Four battery packs stand in a row on each side of a drone and are changed by hand. This is the tray that holds them. The datum is the middle of its underside: X outboard, Y along the row, Z up.

- Packs: 236 mm along X, 108 mm along Y, 303 mm high over the handle and 6.2 kg each, at a pitch of 126 mm. Their bottom edges have a 2 mm chamfer.
- Each pack has a sprung barb 20 mm wide on its outboard face, which must catch under an edge at Z = 205.
- A contact socket stands inboard under each pack: two M4 screws from below at X = −101, 14 mm either side of the pack's middle. Its boss, 22 × 44 mm, passes inboard, centred at Z = 38.
- End walls, welded on at Y = ±244, carry the tray on the airframe.
- Three tubes, 16 mm in diameter, are welded between the side walls at Y = −126, 0 and 126, Z = 160. They keep the packs apart and brace the walls.
- Landing at 3 g: 730 N from the packs.
- Rain and soot. 120 a year.

A folded tray gives floor and both side walls in one piece. I use 5052 at 2.5 mm, which takes a 3 mm inside bend without cracking and welds well to the end walls.

Outside it is 243 mm wide, so the packs have 1 mm on each side. The outboard wall rises to 226 mm because the barbs catch in 26 × 10 mm slots whose upper edge is at 205 mm. The inboard wall has no catch and stops at 177 mm. The tall wall's free edge is 488 mm long, so it folds out into a 30 mm rim with a 16 mm skirt, which stiffens it.

The laser cuts everything in the flat: openings for the socket bosses, 4.5 mm screw holes, and large windows in walls and floor that save mass. The windows stay clear of the bends, so the four folds come out straight. In the outboard wall, the window nearest each end is 32 mm wide and ends at Y = ±229, which leaves 15 mm to weld. At the 44 mm of the others it would stop only 3 mm short of the end wall, and welding would melt so thin a strip. Where the tubes meet this wall it is 22 mm wide between the windows, only 3 mm more than a tube on either side, so they are welded above and below and not at their sides.

The part in build123d (millimetres):

```python
"""Rack trough."""

from build123d import *

SIDES = (1, -1)
CLEAR = {3: 3.4, 4: 4.5, 5: 5.5, 6: 6.6, 8: 9}  # ISO 273 clearance holes
PACK_PITCH = 126
PACK_YS = [(k - 1.5) * PACK_PITCH for k in range(4)]
RACK_WALL = 2.5
RACK_BEND_R = 3
RACK_W = 243
RACK_L = 488
RACK_H = 226
RACK_LOW = 177
RACK_RIM = 30
RACK_SKIRT = 16
RACK_WINDOW = (44, 164)
RACK_WINDOW_Y = 30
RACK_WINDOW_Z = 108
RACK_END_WINDOW = (32, 164)  # narrower, to leave 15 mm of wall to weld to each end wall
RACK_END_WINDOW_Y = 213
RACK_RIM_HOLES = (-190, 0, 190)
CATCH_Z = 205
PLUG_SCREW = (18, 14)
RACK_BAR_ZS = (24, 52)


def rounded_outline(points, plane=Plane.XY):
    """A polygon through (x, y) or (x, y, corner radius)."""
    with BuildSketch(plane) as outline:
        Polygon(*[p[:2] for p in points], align=None)
        for x, y, radius in (p for p in points if len(p) == 3):
            fillet(vertices().sort_by_distance((x, y, 0))[0], radius)
    return outline.sketch


def outer_wall_holes():
    """Y along the rack, and height."""
    window_ys = sorted(y + s * RACK_WINDOW_Y for y in PACK_YS for s in SIDES)
    with BuildSketch() as holes:
        with Locations(*[(y, RACK_WINDOW_Z) for y in window_ys[1:-1]]):
            RectangleRounded(*RACK_WINDOW, 5)
        with Locations(*[(s * RACK_END_WINDOW_Y, RACK_WINDOW_Z) for s in SIDES]):
            RectangleRounded(*RACK_END_WINDOW, 5)
        with Locations(*[(y, CATCH_Z - 5) for y in PACK_YS]):
            RectangleRounded(26, 10, 2)
    return holes.sketch


def inner_wall_holes():
    with BuildSketch() as holes:
        with Locations(*[(y, sum(RACK_BAR_ZS) / 2) for y in PACK_YS]):
            RectangleRounded(26, 48, 3)
        with Locations(*[(y, 118) for y in PACK_YS]):
            RectangleRounded(92, 84, 10)
    return holes.sketch


def floor_holes():
    with BuildSketch() as holes:
        with Locations(*[(18, y) for y in PACK_YS]):
            RectangleRounded(166, 80, 10)
        with Locations(*[(RACK_WALL - RACK_W / 2 + PLUG_SCREW[0], y + s * PLUG_SCREW[1]) for y in PACK_YS for s in SIDES]):
            Circle(CLEAR[4] / 2)
    return holes.sketch


t, r, half, rim = RACK_WALL, RACK_BEND_R, RACK_W / 2, RACK_W / 2 + RACK_RIM
section = [(-half, RACK_LOW), (-half, 0, r + t), (half, 0, r + t), (half, RACK_H - t, r), (rim - t, RACK_H - t, r), (rim - t, RACK_H - RACK_SKIRT), (rim, RACK_H - RACK_SKIRT),
           (rim, RACK_H, r + t), (half - t, RACK_H, r + t), (half - t, t, r), (t - half, t, r), (t - half, RACK_LOW)]
with BuildPart() as trough:
    extrude(rounded_outline(section, Plane.XZ), RACK_L / 2, both=True)
    extrude(Plane.YZ.offset(half) * outer_wall_holes(), t, both=True, mode=Mode.SUBTRACT)
    extrude(Plane.YZ.offset(-half) * inner_wall_holes(), t, both=True, mode=Mode.SUBTRACT)
    extrude(floor_holes(), t, both=True, mode=Mode.SUBTRACT)
    with Locations(*[(half + RACK_RIM / 2, y, RACK_H) for y in RACK_RIM_HOLES]):
        Hole(3, t)

result = trough.part
```
